Core of a metal rover wheel, between two spoked plates.

- The plates are 8 mm thick and stand 20 mm apart, face to face. Each has a centre disc 152 mm across and five spokes, which narrow from 36 mm at the axis to 27 mm at 136 mm radius and fork there.
- On each spoke's line, M6 screws pass through both plates at 84 and 128 mm radius.
- Hub: a 76 mm spigot that centres the plates, and five M12 studs on a 114.3 mm circle, on the same lines as the spokes. Their nuts clamp the whole stack.
- Loads on the wheel: 2,500 N upright, 555 N m of drive torque, 600 N m of tilt from side forces.
- It should hardly show beyond the plates' outline. Sand and rain. 12 a year.

Two thin plates resist tilt only if they work as one, so the core has to fill the gap wherever screws pull them together. A disc alone would support the stud circle and leave the spokes free to slide on each other. I give the core five arms, out to 141 mm, so that both M6 screws of every spoke clamp on solid metal.

It is cut from 20 mm 6061 plate, which sets the gap without machining the faces. The disc is 148 mm across, and the arms taper from 30 to 26 mm, so their sides stay just inside the plates' outline. Only the arms' tips reach beyond it, by 3 mm, where each spoke forks.

The centre hole is 77 mm. The hub centres the plates, and the core must not fight them for it. Laser cutting gives the outline, the holes are drilled, and the edges are tumbled. Black anodising protects it.

CAD program (OpenSCAD, mm):

```openscad
// Wheel spider.

$fn = 96;

CLEAR_6 = 6.6;
CLEAR_12 = 13;
SPIDER_T = 20;
SPOKES = 5;
STUD_PCD = 114.3;
SPIGOT_D = 76;
NAVE_R = 76;
TRUNK_W = 30;
SPOKE_SCREWS = [84, 128];

module circle_of(pcd, count, start = 0) {
    for (k = [0 : count - 1])
        rotate(start + 360 * k / count)
            translate([pcd / 2, 0])
                children();
}

module spoke() {
    hull() {
        circle(TRUNK_W / 2);
        translate([SPOKE_SCREWS[1], 0])
            circle(TRUNK_W / 2 - 2);
    }
}

module wheel_spider() {
    linear_extrude(SPIDER_T, center = true)
        difference() {
            union() {
                circle(NAVE_R - 2, $fn = 240);
                circle_of(0, SPOKES)
                    spoke();
            }
            circle(SPIGOT_D / 2 + 0.5, $fn = 180);
            circle_of(STUD_PCD, SPOKES)
                circle(CLEAR_12 / 2);
            for (r = SPOKE_SCREWS)
                circle_of(2 * r, SPOKES)
                    circle(CLEAR_6 / 2);
        }
}

wheel_spider();
```
